A hollow press ram is pushed down by a spring inside it, and this part, one in each of 300 presses a year, closes the ram's foot and takes the spring's 231 N. Measured from the foot's end face, the ram has an M24 x 1 thread 9 mm deep and is 36 mm across, the spring, 17 mm inside and 22 mm outside, stands 7 mm up, and the cylinder's floor lies 2.5 mm below when the ram is down. A fixed 14 mm rod passes through the middle while the ram moves 30 mm, and oil from round the foot must reach the hollow even with the ram resting on the floor.

The seat is a threaded ring, turned from C45 and blackened; it lives in oil and carries little. About 3.5 mm of full thread holds the spring's 231 N at 231 / (π x 24 x 3.5) = 0.9 MPa of shear, so a short thread will do.

The threaded part ends 7 mm up and carries the spring on its end face. The bore is 16 mm: smaller than the spring's 17 mm inside, so the coil stands fully on metal, and 1 mm clear of the rod all round, so oil can flow past.

The 32 mm flange, 2.5 mm thick, bears on the ram's foot and is what lands on the cylinder's floor. Landed, it would shut the oil out, so a slot 4 mm wide is milled right across it. The slot is 4 mm deep, reaches only into the thread's relief and leaves the full thread whole. It also takes the key that screws the seat in.

The part in OpenSCAD (millimetres):

```openscad
// Spring seat. Screws into the ram's foot, and the return spring pushes it down. Its slot takes a key and lets the oil into the ram.

$fn = 96;

EDGE = 0.5;
EXTRA_FINE = 1;
SPRING_SEAT_D = 32;
SPRING_SEAT_T = 2.5;
SPRING_SEAT_BORE = 16;
SPRING_SEAT_SLOT = 4;
SPRING_SEAT_THREAD = 24;
SPRING_SEAT_STUD = 7;
eps = 0.01;

// A male thread's profile, from its relief at the shoulder (z = 0) to its chamfered tip.
function stud(d, pitch, length) =
    let (r = d / 2, root = r - 0.75 * pitch)
    [
        [root, 0],
        [root, 2 * pitch],
        [r, 2.75 * pitch],
        [r, length - 0.75 * pitch],
        [root, length]
    ];

module seat() {
    difference() {
        rotate_extrude()
            polygon(concat(
                [
                    [SPRING_SEAT_BORE / 2, -SPRING_SEAT_T],
                    [SPRING_SEAT_D / 2 - EDGE, -SPRING_SEAT_T],
                    [SPRING_SEAT_D / 2, -SPRING_SEAT_T + EDGE],
                    [SPRING_SEAT_D / 2, 0]
                ],
                stud(SPRING_SEAT_THREAD, EXTRA_FINE, SPRING_SEAT_STUD),
                [[SPRING_SEAT_BORE / 2, SPRING_SEAT_STUD]]
            ));

        translate([-SPRING_SEAT_D, -SPRING_SEAT_SLOT / 2, -SPRING_SEAT_T - eps])
            cube([2 * SPRING_SEAT_D, SPRING_SEAT_SLOT, SPRING_SEAT_SLOT + eps]);
    }
}

seat();
```
